- Carries the two free-running toe rollers under each foot of a toy robot. Two feet, so 200,000 a year.
- Datum: the middle of the foot; everything is the same on both sides.
- Rollers: acetal, 14 mm across, from 8 to 14 mm out, bore 2.46 mm with a 0.3 mm, 45° lead-in at the inner face. They turn with the axle and must not creep sideways.
- Bearings: greased blind holes in the foot's plastic shell, 2.75 mm at the mouth and narrowing to 2.6 mm, from 14.3 to 21.5 mm out.
- Load: up to 10 N when the robot tips on one toe, more when it is dropped.
- Dust and an occasional damp floor.

The bearing holes narrow inward, so at worst the axle bears at its tips, 10 mm outside the rollers' middles. With 5 N on each roller it then bends by 50 N mm. At the roots of the knurls under the rollers, about 2.45 mm across, that gives 50 / 1.44 = 35 MPa, which leaves plenty for drops.

The axle is 42 mm long, so 0.5 mm remains at the floor of each hole. The ends are 2.5 mm: a press fit in the rollers and a free fit in the bearings. Between the rollers the body is 3.6 mm thick, and 45° cones join the two diameters. Each roller is pressed on until its lead-in meets a cone, which sets its place without a gauge. On plain ends only 0.04 mm of press would hold each roller, and acetal relaxes, so that the rollers could creep. A crossed knurl therefore runs from 9 to 13 mm out on both sides, 2.55 mm over the crests. These stand 0.045 mm deep in the wall of the 2.46 mm bore, and the acetal settles between them as it relaxes. The model shows each knurl as a plain band over its crests.

At 200,000 a year, cold heading from wire forms steps and pointed ends without chips, where turning would cut away half of the section along the ends. The knurls are then rolled between flat dies, before plating. C10C is soft enough to form, and nickel plating protects it from damp.

The model, in build123d:

```python
"""Roller axle."""

import math
from functools import cache
from build123d import *

def spot(axis, at, level):
    a, b = at[:2]
    return Vector({"x": (level, a, b), "y": (a, level, b), "z": (a, b, level)}[axis])


def polar(r, angle, centre=(0, 0)):
    return (centre[0] + r * math.cos(math.radians(angle)), centre[1] + r * math.sin(math.radians(angle)))


def turned(axis, at, steps):
    """A solid of revolution through each (level, diameter)."""
    points = [(0, steps[0][0]), *((d / 2, level) for level, d in steps), (0, steps[-1][0])]
    face = Face(Wire.make_polygon([spot(axis, polar(r, 37, at), level) for r, level in points]))
    return Solid.revolve(face, 360, Axis(spot(axis, at, 0), spot(axis, (0, 0), 1)))


def join(*solids):
    add(list(solids))


AXLE_D = 2.5
AXLE_BODY_D = 3.6


def dowel_steps(d, length, start):
    return [(start, d - 0.4), (start + 0.2, d), (start + length - 0.2, d), (start + length, d - 0.4)]


ROLLER_X = 8
ROLLER_AXLE_LENGTH = 42
KNURL, KNURL_D = (9, 13), 2.55  # crossed, under each roller: from and to, and over the crests


def hub_stop(face, way, seat_d, body_d):
    """The cone on which a hub's lead-in stops, as (level, diameter) steps; the hub runs from its face along way."""
    return sorted([(face + way * 0.3, seat_d), (face + way * (0.3 - (body_d - seat_d) / 2), body_d)])


def stepped_axle(length, *hubs):
    ends = dowel_steps(AXLE_D, length, -length / 2)
    return [*ends[:2], *(step for hub in hubs for step in hub_stop(*hub)), *ends[2:]]


def knurl(way):
    """A knurl, drawn as a band over its crests, as (level, diameter) steps."""
    start, end = KNURL
    return [(way * start, AXLE_D), (way * (start + 0.1), KNURL_D), (way * (end - 0.1), KNURL_D), (way * end, AXLE_D)]


ROLLER_AXLE = sorted([*stepped_axle(ROLLER_AXLE_LENGTH, *((s * ROLLER_X, s, AXLE_D, AXLE_BODY_D) for s in (-1, 1))), *knurl(-1), *knurl(1)])


@cache
def make_roller_axle():
    with BuildPart() as axle:
        join(turned("z", (0, 0), ROLLER_AXLE))
    return axle.part


result = make_roller_axle()
```
